The rear end of a gripper's air cylinder needs a removable closure. All sizes in mm from the mounting face, z into the body.

The body's mouth is 65 across down to z 5.5, then narrows over a cone to a 64 bore at z 7. A DIN 472 ring, 65 x 2.5, lies in a groove and has its inner side at z 5; its lugs reach in to about radius 26. The customer's spigot fills the mouth down to z 2.5. Sealing is by a 61×1.5 O-ring.

At the end of its stroke the piston lands at z 10.5 on a boss 26 across, with up to 1,750 N. The head of its bolt, 13 across, then reaches back to z 6. Air at 0.6 MPa pushes outward with 1,930 N. The fitter must be able to take the part out by hand after removing the ring. Quantity: 1,500 a year.

A round disc under modest load suits 6061-T6 turned from bar and anodised. It fills the space from the ring at z 5 to the piston's landing face at z 10.5, so it is 5.5 mm thick.

The spigot is 63.9 mm for the 64 bore. Its O-ring groove has a floor of 61.6, which leaves 1.2 mm for the 1.5 cord: 20 per cent squeeze. A short 64.9 flange behind it ends in a cone that matches the body's. It stops 0.25 mm short of that cone, which gives the ring room to snap in; air then holds the cap back against the ring.

The bolt head needs a well, 15 across, with its floor at z 5.6. That alone would leave 0.6 mm of metal. A hub 26 mm across on the outside brings it to 2.8. It ends at z 2.8, clear of the customer's spigot.

On its own, the hub is too low to pull the cap out by. The O-ring presses on its 201 mm of bore with roughly 0.5 N/mm, 100 N in all, and after long rest may stick with half of that, 50 N. Fingertips that pinch the hub's smooth 1.9 mm edge with 40 N, at a friction of 0.3, pull with only 24 N. So the hub's outer face has two blind M3 threads, opposite each other at radius 10.25, 4 deep and drilled 5.5; two screws then serve as handles. The metal there is 7.7 thick, so about 1.7 stays whole beyond the drill's point.

The part in CadQuery (millimetres):

```python
"""Cap. Its z 0 is the outer face that lies on the ring, 5 mm from the mounting face; z runs into the body."""

import cadquery as cq

BREAK = 0.3  # broken edge
ANODIC = 0.03  # hard anodising closes a slot or bore by this much
SPIGOT_D = 65  # 65 H9 centring recess
MOUTH_D = SPIGOT_D + 2 * ANODIC  # as bored: the middle of H9 once anodised
RING_Z = 2.5
SEAT_D, SEAT_Z, SEAT_LEAD = 64, 7, 1.5  # the cap's seal clears recess and ring groove, and enters its seat over a 19 degree cone
RING_T = 2.5
CAP_D, FLANGE_D, CAP_T, CAP_Z = SEAT_D - 0.1, SPIGOT_D - 0.1, 5.5, RING_Z + RING_T
CAP_GROOVE_D, CAP_GROOVE_W, CAP_GROOVE_Z = 61.6, 2, 2.3
CAP_FLOAT = 0.25  # the flange stops on the seat's cone with room for the ring to snap in; air then holds the cap back against it
HUB_D, HUB_H = 26, RING_T - BREAK  # backs the well's thin floor; it stays clear above the centring recess
WELL_D, WELL_Z = 15, 0.6  # room for the head of the piston's bolt
PULL_M, PULL_DRILL, PULL_R = 3, 2.5, 10.25  # two M3 threads in the hub: screws in them serve as handles to pull the cap out by
PULL_THREAD, PULL_DRILLED, PULL_POINT = 4, 5.5, 0.45  # depths of thread and drilling, and the height of the drill's 140 degree point
THREAD_MOUTH = 0.4  # countersinks are this much wider than their threads
SEAT_R = (SEAT_D + ANODIC) / 2
CAP_HUB = [(HUB_D / 2 - BREAK, -HUB_H), (HUB_D / 2, BREAK - HUB_H), (HUB_D / 2, 0)]
CAP_CONE_Z = SEAT_Z - CAP_FLOAT - CAP_Z + SEAT_LEAD * (SEAT_R - CAP_D / 2) / (MOUTH_D / 2 - SEAT_R)
CAP_OUTSIDE = [(FLANGE_D / 2 - BREAK / 2, 0), (FLANGE_D / 2, BREAK / 2), (FLANGE_D / 2, CAP_CONE_Z - SEAT_LEAD), (CAP_D / 2, CAP_CONE_Z),
               (CAP_D / 2, CAP_T - BREAK), (CAP_D / 2 - BREAK, CAP_T)]
CAP_WELL = [(WELL_D / 2 + BREAK, CAP_T), (WELL_D / 2, CAP_T - BREAK), (WELL_D / 2, WELL_Z)]


def turned(half_section):
    return cq.Workplane("XZ").polyline(half_section).close().revolve(360, (0, 0, 0), (0, 1, 0))


def groove(d0, d1, z, width):
    return turned([(d0 / 2, z), (d1 / 2, z), (d1 / 2, z + width), (d0 / 2, z + width)])


def pull_thread():
    """Tool body of one countersunk blind thread; it points up from z = 0."""
    return turned([(0, 0), ((PULL_M + THREAD_MOUTH) / 2, 0), (PULL_M / 2, THREAD_MOUTH / 2), (PULL_M / 2, PULL_THREAD),
                   (PULL_DRILL / 2, PULL_THREAD), (PULL_DRILL / 2, PULL_DRILLED), (0, PULL_DRILLED + PULL_POINT)])


cap = (
    turned([(0, -HUB_H), *CAP_HUB, *CAP_OUTSIDE, *CAP_WELL, (0, WELL_Z)])
    .cut(groove(CAP_GROOVE_D, SEAT_D, CAP_GROOVE_Z, CAP_GROOVE_W))
    .cut(pull_thread().translate((PULL_R, 0, -HUB_H)))
    .cut(pull_thread().translate((-PULL_R, 0, -HUB_H)))
)

result = cap
```
